When power fails, a small sliding collar must push a ratchet pawl's peg and so free an arm lock. It fits the end of a solenoid's 4 mm rod, which has an M3 stud 5 mm long and a 3 mm stroke; take the rod's shoulder, with the solenoid on, as datum. The peg is 3 mm thick and stands square to the axis, its centre 1 mm beyond the datum and its tip 3.35 mm short of the axis. With current on, the collar must stay clear of the peg; with it off, a spring of 7.5 mm outside and 6.5 mm inside diameter drives the collar back, and the peg must move about 1.9 mm. The spring pushes 3.2 N from a wall at 18.5 mm, where a 4 mm hole lets a pen reach in. A roof lies 6.5 mm from the axis. 120 a year.

Three diameters do three jobs. The hub is 5.4 mm, so its 2.7 mm radius passes the peg's tip with 0.65 mm to spare. The flange is 12.4 mm: it overlaps the peg by 2.85 mm and still clears the roof by 0.3 mm. The stem is 6 mm and guides the spring from inside.

The flange's working face lies 3.6 mm beyond the rod's shoulder. With current on, that leaves 1.1 mm to the peg. Of the 3 mm return stroke, the remaining 1.9 mm moves the peg.

The stem ends at 18 mm, just inside the wall, so a pen through the hole can push the collar by hand. A tapped M3 hole with 6.5 mm of thread takes the whole stud and lets the hub seat on the rod's shoulder.

Forces are only a few newtons, and a light piece moves quickly, so it is 6061-T6, turned from both ends.

The part in OpenSCAD (millimetres):

```openscad
/* Release collar.

Screwed on the solenoid's rod, which holds it off the pawl's peg. Without current the release spring presses it on the peg, and the pawl leaves once the load is lifted. */

$fn = 96;
eps = 0.01;

PITCH = 0.5;  // M3
LEAD = 0.4;  // lead-in chamfer
SOLENOID = [26, 14, 13];
SOLENOID_X = 17;
STROKE = 3;
ROD_END = SOLENOID_X + SOLENOID[0] + STROKE;
COLLAR_X = 49.6;
COLLAR_D = 12.4;
COLLAR_T = 1.5;
COLLAR_HUB_D = 5.4;  // the hub passes over the peg
STEM_D = 6;
STEM_END = 64;
COLLAR_THREAD = 6.5;
RELEASE_SPRING_X = COLLAR_X + COLLAR_T;

// A blind tapped hole from z = 0 down, with the core drilled on past the thread.
module tapped(d, depth) {
    core = (d - PITCH) / 2;
    end = depth + 2.5 * PITCH;
    rotate_extrude()
        polygon([
            [0, eps], [d / 2, eps], [d / 2, -depth], [core, -depth],
            [core, -end], [0, -end - 0.36 * core]
        ]);
}

// The release collar's outside as (radius, z), from the shoulder of the solenoid's rod.
module collar_profile() {
    hub = COLLAR_HUB_D / 2;
    stem = STEM_D / 2;
    face = COLLAR_X - ROD_END;
    seat = RELEASE_SPRING_X - ROD_END;
    end = STEM_END - ROD_END;
    polygon([
        [0, 0], [hub, 0], [hub, face], [COLLAR_D / 2, face], [COLLAR_D / 2, seat],
        [stem, seat], [stem, end - LEAD], [stem - LEAD, end], [0, end]
    ]);
}

module release_collar() {
    difference() {
        rotate_extrude() collar_profile();
        rotate([180, 0, 0]) tapped(3, COLLAR_THREAD);
    }
}

release_collar();
```
